- Top of a mobile robot's base and foot of its lamp tower. Datum: plan centre; x right, y forward, mm.
- Chassis below: M6 nuts at x ±260, y ±107 and ±320.
- End caps frame it: sides x = ±281, ends y = ±518, corners cut at 24° from (±107, ±518) to (±281, ±441). M4 inserts at (±215, ±458), (±70, ±506).
- Tower, M8 from below: x ±165, y 0, ±300, ±400; also (±100, 135).
- Tower foot brackets, M8 from above: (±205, ±400), (±165, ±440).
- Battery straps, M8: (-108, 375), (92, 375).
- Inverter, M5: x -110 and 130, y -320 and -120. Straps over it, M5: x -115 and 135, y -355 and -85.
- Six leads rise at (-75, 60); three earth bonds near the middle.
- Load: up to 250 N lift at one post.
- Indoors; 20 yearly.

Nearly everything above the base stands on this plate, so hole positions and thread depth matter more than shape. I choose 6 mm 6061-T6: an M5 thread gets 6 / 0.8 = 7.5 turns in it, enough for the eight inverter and strap screws without nuts.

- **Outline:** 561 by 1,034 mm, laser-cut, with 0.5 mm to the caps at the sides and 0.8 mm at the ends.
- **Tower:** twelve 9 mm holes for M8 screws from below. Ten 10.5 mm holes take pressed-in M8 nuts for foot brackets and battery straps, whose undersides can't be reached once the deck is on.
- **Chassis and caps:** eight M6 and eight M4 holes, all countersunk so that the top stays flat.
- **Leads and earth:** a 36 mm port for a grommet, and three 5 mm holes for earth studs.
- Four 42 by 12 mm slots lie near the corners.

The small holes are drilled, countersunk and tapped in a jig, then the plate is powder-coated with its threads and earth points masked.

CAD program (FreeCAD, mm):

```python
"""Deck plate."""

import math
import FreeCAD as App
import Part
from FreeCAD import Vector

BASE_HALF_W, CORNER_Y, NOSE_Y, NOSE_HALF_W = 285, 452, 530, 110
DECK_T = 6
TRAY_HALF_W = 281
DECK_SCREWS = [(x, y) for x in (-260, 260) for y in (-320, -107, 107, 320)]
DECK_SLOT, DECK_SLOTS = (42, 12), [(x, y) for x in (-250, 250) for y in (-402, 402)]
DECK_PORT, DECK_PORT_D = (-75, 60), 36
DECK_EARTHS = {"deck": (-20, 85), "lamp wall": (-115, 20), "frame": (85, 50)}
CAP_RIM = 12
CAP_SEAM = 0.8
CORNER_CAP_SCREW, MID_CAP_SCREW = (215, 458), (70, 506)
FACET = math.degrees(math.atan2(NOSE_Y - CORNER_Y, BASE_HALF_W - NOSE_HALF_W))
PROFILE = 40
HALF = PROFILE / 2
POST_X = 165
POST_Y = 400
SIDE_X, END_Y = POST_X + HALF, POST_Y + HALF
DECK_CROSS_Y = 135
LONG_RAIL_SCREWS, CROSS_RAIL_SCREWS = (-300, 0, 300), (-100, 100)
INVERTER_AT = (10, -220)
INVERTER_SCREWS = [(x, y) for x in (-120, 120) for y in (-100, 100)]
SADDLE_Y = (-135, 135)
SADDLE_SCREW_X = 125
LAMP_PACK_AT = (-8, 255)
CLAMP_LEG_X = (-100, 100)
CLAMP_FOOT_Y = 120
SIGNS = (-1, 1)


def round_corners(points, radii):
    """A polygon with a radius of its own at each corner."""
    corners = [Vector(x, y, 0) for x, y in points]
    arcs = []
    for i, (corner, radius) in enumerate(zip(corners, radii)):
        back = (corners[i - 1] - corner).normalize()
        ahead = (corners[(i + 1) % len(corners)] - corner).normalize()
        half_angle = back.getAngle(ahead) / 2
        inward = (back + ahead).normalize()
        setback = radius / math.tan(half_angle)
        middle = corner + inward * (radius / math.sin(half_angle) - radius)
        arcs.append((corner + back * setback, middle, corner + ahead * setback))
    edges = []
    for i, (start, middle, end) in enumerate(arcs):
        edges.append(Part.LineSegment(arcs[i - 1][2], start).toShape())
        edges.append(Part.Arc(start, middle, end).toShape())
    return Part.Face(Part.Wire(edges))


def plan(side, end):
    """The base from above, set in by these amounts at its sides and ends."""
    a = math.radians(FACET)
    x, crease = BASE_HALF_W - side, NOSE_HALF_W - end * math.tan(a / 2)
    quarter = [(x, NOSE_Y - end - (x - crease) * math.tan(a)), (crease, NOSE_Y - end)]
    half = quarter + [(-u, v) for u, v in quarter[::-1]]
    corner, blend = max(12 - side, 4), 150 - end
    return round_corners(half + [(-u, -v) for u, v in half], [corner, blend, blend, corner] * 2)


def moved(points, by):
    return [(x + by[0], y + by[1]) for x, y in points]


def slot(length, width):
    """A round-ended slot through the deck, long in y."""
    r, h = width / 2, (length - width) / 2
    wire = Part.Wire([
        Part.Arc(Vector(r, h, 0), Vector(0, h + r, 0), Vector(-r, h, 0)).toShape(),
        Part.LineSegment(Vector(-r, h, 0), Vector(-r, -h, 0)).toShape(),
        Part.Arc(Vector(-r, -h, 0), Vector(0, -h - r, 0), Vector(r, -h, 0)).toShape(),
        Part.LineSegment(Vector(r, -h, 0), Vector(r, h, 0)).toShape(),
    ])
    return Part.Face(wire).extrude(Vector(0, 0, DECK_T))


SADDLE_SCREWS = [(INVERTER_AT[0] + s * SADDLE_SCREW_X, INVERTER_AT[1] + y) for s in SIGNS for y in SADDLE_Y]
DECK_TAPS = moved(INVERTER_SCREWS, INVERTER_AT) + SADDLE_SCREWS
FOOT_NUTS = [p for sx in SIGNS for sy in SIGNS for p in ((sx * (SIDE_X + HALF), sy * POST_Y), (sx * POST_X, sy * (END_Y + HALF)))]
CLAMP_NUTS = [(LAMP_PACK_AT[0] + x, LAMP_PACK_AT[1] + CLAMP_FOOT_Y) for x in CLAMP_LEG_X]
CAP_TOP_SCREWS = [(sx * x, sy * y) for x, y in (CORNER_CAP_SCREW, MID_CAP_SCREW) for sx in SIGNS for sy in SIGNS]
UNDER_DECK_SCREWS = ([(s * POST_X, y) for s in SIGNS for y in (-POST_Y, *LONG_RAIL_SCREWS, POST_Y)]
                     + [(x, DECK_CROSS_Y) for x in CROSS_RAIL_SCREWS])
CLINCH = {4: (5.4, 7.9, 2), 5: (6.4, 8.7, 2), 6: (8.7, 11, 4), 8: (10.5, 12.7, 5.5)}  # shank, body, height

deck = plan(BASE_HALF_W - TRAY_HALF_W + 0.5, CAP_RIM + CAP_SEAM).extrude(Vector(0, 0, DECK_T))

cuts = []
for d, points in ((DECK_PORT_D, [DECK_PORT]), (9, UNDER_DECK_SCREWS), (CLINCH[8][0], FOOT_NUTS + CLAMP_NUTS),
                  (5, [*DECK_TAPS, *DECK_EARTHS.values()])):
    for x, y in points:
        cuts.append(Part.makeCylinder(d / 2, DECK_T, Vector(x, y, 0)))
for x, y in DECK_SLOTS:
    cuts.append(slot(*DECK_SLOT).translated(Vector(x, y, 0)))

# 90 degree countersinks, open at the top of the deck
for radius, sink_radius, points in ((3.3, 6.75, DECK_SCREWS), (2.25, 4.5, CAP_TOP_SCREWS)):
    sink = sink_radius - radius
    for x, y in points:
        cuts.append(Part.makeCylinder(radius, DECK_T, Vector(x, y, 0)))
        cuts.append(Part.makeCone(radius, sink_radius, sink, Vector(x, y, DECK_T - sink)))

result = deck.cut(cuts).removeSplitter()
Part.show(result)
```
